A valve stem turns in a stuffing box, and a stack of three equal rings seals it against 19 bar of solvent or mildly acid water.

- Stem 22 mm diameter; box 32 mm diameter.
- The stack takes up 15 mm of height, measured at any one radius.
- Below it sits a filler ring and above it a metal follower. Both can be shaped to match the rings' end faces.
- Two nuts press the follower down, and it can travel another 5 mm to take up wear.
- The squeeze must tighten the rings on both the stem and the box.
- The stem makes about 40 quarter-turn cycles a day and is not lubricated.
- 2,400 rings a year.

An unlubricated stem in solvent points to PTFE: it slides dry and resists these liquids. At 2,400 a year the rings can be turned from tube without a mould.

Flat rings would need a heavy squeeze before they spread sideways. So each ring has a hollow top and a matching cone below, rising 2 mm over the 5 mm from stem to box, about 22 degrees. Pressed together, the slopes push one edge out against the box and the other in against the stem.

Each ring is 5 mm high at any radius, so three nest into the 15 mm and all are alike. Bore and outside are 22 and 32 mm, with no clearance, so that the rings touch both walls from the start.

The part in FreeCAD (millimetres):

```python
"""Packing ring."""

import FreeCAD as App
import Part
from FreeCAD import Vector

STEM_R = 11
BOX_R = 16
RING_H = 5
RING_CONE = 2


def section(points):
    """Half section of a round piece from (radius, height) points."""
    corners = [Vector(r, 0, h) for r, h in points]
    return Part.Face(Part.makePolygon(corners + corners[:1]))


PACKING = [(STEM_R, 0), (BOX_R, RING_CONE), (BOX_R, RING_H + RING_CONE), (STEM_R, RING_H)]

result = section(PACKING).revolve(Vector(0, 0, 0), Vector(0, 0, 1), 360)
Part.show(result)
```
